In a 63 mm air cylinder this part turns air pressure, up to 1 MPa in use, into thrust on a rod, and holds the magnets that work the position switches. From the front, a 3 mm plate closes a 16 mm long stack of yokes, magnets and a cushion ring, with a centre opening of 26 to 26.3 mm; behind the stack come a two-way seal of 63 × 53 × 3.4 mm and a split wear ring, 62.7 mm outside, 1.5 thick and 2.5 wide, and the flat rear face, 26.5 mm from the plate, strikes a 40 mm pad with about 13 kN. The rod's 14.04 mm spigot is pressed through and its end spread to 18 mm, 0.5 mm short of the rear face; the yearly need is 3,000.

A hub and a head in one piece keep the magnet stack, the seal and the rod on one axis. It is turned from 6061-T6, with hub, grooves and bore in one chucking, then chromated.

The hub is 26 mm across and 16 mm long. The plate comes to rest on its end, so the thrust runs through the hub and not through the magnets. The head is 10.5 mm long and 62.2 mm across, clear of the bore.

The seal groove is 53 mm at its root and 4.2 wide, which gives the 3.4 mm seal some axial room. The wear ring's groove behind it is 59.7 mm at the root, so the ring stands 0.25 mm proud and touches the bore first. Between the grooves a 1.0 mm land remains. A 90° countersink, 19 mm wide, takes the swaged rod end below the face that meets the stop.

The model, in build123d:

```python
"""Piston. A hub for the magnet stack, and behind it the head with the seal's and the wear ring's grooves."""

from build123d import *

BREAK = 0.4
BORE = 63  # H8, the standard bore of this frame
STROKE, STROKE_OVER = 50, 0.5  # held to +1/0, so the stops stand in the middle of that
COLLAR_AT = 6.5
LIP_AT = 109.5
TRAVEL = STROKE + STROKE_OVER
COVER_T = 4.5
COVER_PAD_H = 1.5
HUB_L = 17
SPIGOT_D = 14
SWAGE_D = 18
SWAGE_SINK = 0.5
PISTON_D, PISTON_HUB_D = 62.2, 26
PLATE_T = 3
YOKE_T = 3
CUSHION_GAP = 2
MAGNET_L = 8
SEAL_AT, SEAL_GROOVE_D, SEAL_GROOVE_W = 1.3, 53, 4.2  # two-way seal 63 x 53 x 3.4
WEAR_AT = 6.5
WEAR_W = 2.8
WEAR_T = 1.5
WEAR_PLAY = 0.3
PISTON_REAR = LIP_AT - COVER_T - COVER_PAD_H
PISTON_FRONT = COLLAR_AT + HUB_L + TRAVEL
STACK_L = CUSHION_GAP + 2 * YOKE_T + MAGNET_L
STACK_AT = PISTON_FRONT + PLATE_T
HEAD_L = PISTON_REAR - STACK_AT - STACK_L

length = STACK_L + HEAD_L
with BuildPart() as piston:
    Cylinder(PISTON_HUB_D / 2, STACK_L, align=(Align.CENTER, Align.CENTER, Align.MIN))
    with Locations((0, 0, STACK_L + HEAD_L / 2)):
        Cylinder(PISTON_D / 2, HEAD_L)
    with Locations((0, 0, length)):
        CounterSinkHole(SPIGOT_D / 2, SWAGE_D / 2 + SWAGE_SINK, length, 90)
    rims = piston.edges().filter_by(GeomType.CIRCLE)
    chamfer(rims.group_by(Axis.Z)[0] + rims.group_by(SortBy.RADIUS)[-1], BREAK)
    for at, root, width in ((SEAL_AT, SEAL_GROOVE_D, SEAL_GROOVE_W), (WEAR_AT, BORE - WEAR_PLAY - 2 * WEAR_T, WEAR_W)):
        with BuildSketch(Plane.XY.offset(STACK_L + at)):
            Circle(BORE / 2)
            Circle(root / 2, mode=Mode.SUBTRACT)
        extrude(amount=width, mode=Mode.SUBTRACT)

result = piston.part
```
